The robot's spring balancer hangs between two cast lugs and rocks as the arm moves, through about 34° in all. Design the pivot that goes in from outside each lug.

Measure from the lug's outer face, inward along the axis. The lug is 35 mm thick with a 40 mm bore, and has four M5 threads on a 65 mm circle in a face 92 mm across. The balancer's flanged bush has a 40 mm bore and runs from 35.5 to 57.5 mm. At 60 mm the can's inside begins, where springs move, so nothing may reach that far.

The springs pull with 24 kN at most, shared by both sides. The pivot must not turn in the lug or work its way out, and a fitter must be able to remove it from outside. 600 pieces a year.

Each pivot carries 12 kN. The bush's sleeve is 20 mm long, so it sees 12,000 / (40 x 20) = 15 MPa. Its middle lies 12.5 mm beyond the lug, which bends the pin with 150 N m, or 24 MPa at 40 mm diameter. Strength is ample; the diameter follows from the bores.

The shank is 39.94 mm, a sliding fit that lets the pin come out by hand once the balancer is unloaded. It is 58 mm long: it passes through the whole bush and stops 2 mm short of the can's inside. The tip is tapered to find the bush.

A head 80 mm across and 10 mm thick bears on the lug. Four sunk M5 screws through it stop the pin from turning or creeping out.

I turn it from 42CrMo4 bar, then drill and counterbore the head.

The part in CadQuery (millimetres):

```python
"""Trunnion pin."""

import cadquery as cq

PIN_PLAY = 0.06
CLEAR = {3: 3.4, 4: 4.5, 5: 5.5, 6: 6.6, 8: 9, 10: 11, 12: 13.5, 16: 17.5, 20: 22}

PIN_HEAD_D, PIN_HEAD_T, PIN_PCD = 80, 10, 65
SMALL_CBORE = (10, 5.5)  # across and deep, for the M5 screws in the pin's head


def pin_head(z):
    """A pin's head, which bears at z."""
    r = PIN_HEAD_D / 2
    return [(0, z - PIN_HEAD_T), (r - 1, z - PIN_HEAD_T), (r, z - PIN_HEAD_T + 1), (r, z)]


BALANCER_Z = -69
TRUNNION_LUG = (78, 113)
TRUNNION_D = 40
CAN_D = 260
CAN_WALL = 8
CAN_BORE = CAN_D - 2 * CAN_WALL
TRUNNION_LONG = TRUNNION_LUG[1] - BALANCER_Z - CAN_BORE / 2 - 2
TRUNNION_R = (TRUNNION_D - PIN_PLAY) / 2
TRUNNION_PROFILE = [*pin_head(0), (TRUNNION_R, 0), (TRUNNION_R, TRUNNION_LONG - 1.5), (TRUNNION_D / 2 - 1, TRUNNION_LONG), (0, TRUNNION_LONG)]

result = (
    cq.Workplane("XZ")
    .polyline(TRUNNION_PROFILE)
    .close()
    .revolve(360, (0, 0, 0), (0, 1, 0))
    .faces("<Z")
    .workplane(origin=(0, 0, -PIN_HEAD_T))
    .polarArray(PIN_PCD / 2, 45, 360, 4)
    .cboreHole(CLEAR[5], *SMALL_CBORE, depth=PIN_HEAD_T + 1)
)
```
